A machine has two small button boxes on its deck, one for each hand. This is the lower part of such a box; a separate lid of 1.5 mm sheet forms its front, sloping face and top. Positions are from the middle of the box's lower front edge.

- Outside with lid: 135 mm wide, 104.5 mm deep, 105 mm high. The face starts 27 mm up at the front and rises at 45° to the top.
- The lid has four 3.4 mm holes, 118 mm across by 72 mm along the slope, about the slope's middle.
- Button contacts reach 47 mm behind the slope.
- Deck: M5 threads 35 mm to each side and 35 mm back; a 24 mm cable hole 75 mm back.
- The operator may hit a button with 100 N, square to the slope.
- 120 a year.

Floor, back and both cheeks are folded from one 1.52 mm DC01 blank. The front stays open, because the lid covers it and the wiring is easier to reach. Reliefs of about 4 mm keep the folds apart at the corners.

Each cheek ends in a tab 15 mm wide that lies under the sloping lid. The tabs carry the four M3 clinch nuts, since the sheet is too thin for a thread, and they support the lid's edges when a button is pushed. At the front and top, cheeks and back end 0.3 mm short of the lid, so it seats without forcing.

Two 5.5 mm holes near the front take the deck screws. That is enough: a push square to the slope's middle meets the deck at the box's rear edge, so the box hardly tries to tip. The cable enters through a 12 mm hole with a grommet, over the hole in the deck.

The model, in CadQuery:

```python
"""Pod body."""

import math
import cadquery as cq

SKIN = 1.52
CLEAR = {3: 3.4, 4: 4.5, 5: 5.5, 6: 6.6, 8: 9, 10: 11, 12: 13.5, 16: 17.5}
CLINCH_HOLE = {3: 4.2, 4: 5.4}
LEAD_GROMMET = (12, 8, 1.5, 16)
POD_W = 135
POD_D = 104.5
POD_H = 105
POD_NOSE = 27
POD_SCREWS = (118, 72)
POD_FEET, POD_CABLE_Y = [(-35, 35), (35, 35)], 75
RIGHT = (1, 0, 0)
SIDES = (-1, 1)


def folded(points, t):
    """The section of a folded sheet: points trace the outer face, turning left, and the metal lies to their left."""
    p = [cq.Vector(*q) for q in points]
    ways = [(b - a).normalized() for a, b in zip(p, p[1:])]
    lefts = [cq.Vector(-w.y, w.x) for w in ways]
    other = [q + (a + b) * (t / (1 + a.dot(b))) for q, a, b in zip(p, lefts[:1] + lefts, lefts + lefts[-1:])]
    section = cq.Sketch().polygon(p + other[::-1] + p[:1])
    for outside, inside in zip(p[1:-1], other[1:-1]):
        section = section.vertices(cq.selectors.NearestToPointSelector(inside.toTuple())).fillet(t).reset()
        section = section.vertices(cq.selectors.NearestToPointSelector(outside.toTuple())).fillet(2 * t).reset()
    return section


POD_RUN = POD_H - POD_NOSE
POD_FACE = cq.Plane(origin=(0, POD_RUN / 2, POD_NOSE + POD_RUN / 2), xDir=RIGHT, normal=(0, -1, 1))  # the middle of the slope


def make_pod_body():
    """Floor, back and two cheeks, each with a tab under the lid."""
    w, front, top, relief = POD_W / 2, SKIN + 0.3, POD_H - SKIN - 0.3, 2 * SKIN + 1
    drop = (SKIN + relief) * math.sqrt(2)  # of the cheek's sloping edge under the lid's face
    cheek = [(front, relief), (POD_D - SKIN - 0.3, relief), (POD_D - SKIN - 0.3, top), (top - POD_NOSE + drop, top), (front, POD_NOSE + front - drop)]
    across = cq.Plane(origin=POD_FACE.origin, xDir=RIGHT, normal=POD_FACE.yDir * -1)

    pod = (
        cq.Workplane("XZ", origin=(0, front, 0))
        .placeSketch(folded([(-w, relief + 1), (-w, 0), (w, 0), (w, relief + 1)], SKIN))
        .extrude(front + relief - POD_D)
    )
    pod = pod.union(
        cq.Workplane("YZ")
        .placeSketch(folded([(POD_D - 10, 0), (POD_D, 0), (POD_D, top)], SKIN))
        .extrude(w - relief, both=True)
    )
    pod = pod.union(
        cq.Workplane("XY")
        .box(POD_W - 2 * SKIN - 0.6, SKIN, top - relief)
        .translate((0, POD_D - SKIN / 2, (relief + top) / 2))
    )
    for s in SIDES:
        pod = pod.union(
            cq.Workplane("YZ", origin=(s * (w - SKIN / 2), 0, 0))
            .polyline(cheek)
            .close()
            .extrude(SKIN / 2, both=True)
        )
        tab = [(s * w, -SKIN - relief - 1), (s * w, -SKIN), (s * (w - 15), -SKIN)][::s]
        pod = pod.union(
            cq.Workplane(across)
            .placeSketch(folded(tab, SKIN))
            .extrude(POD_SCREWS[1] / 2 + 10, both=True)
        )

    pod = pod.cut(
        cq.Workplane(POD_FACE)
        .workplane(offset=-SKIN)
        .rarray(*POD_SCREWS, 2, 2)
        .circle(CLINCH_HOLE[3] / 2)
        .extrude(-SKIN)
    )
    pod = pod.cut(cq.Workplane("XY").pushPoints(POD_FEET).circle(CLEAR[5] / 2).extrude(SKIN))
    pod = pod.cut(cq.Workplane("XY").center(0, POD_CABLE_Y).circle(LEAD_GROMMET[0] / 2).extrude(SKIN))
    return pod


result = make_pod_body()
```
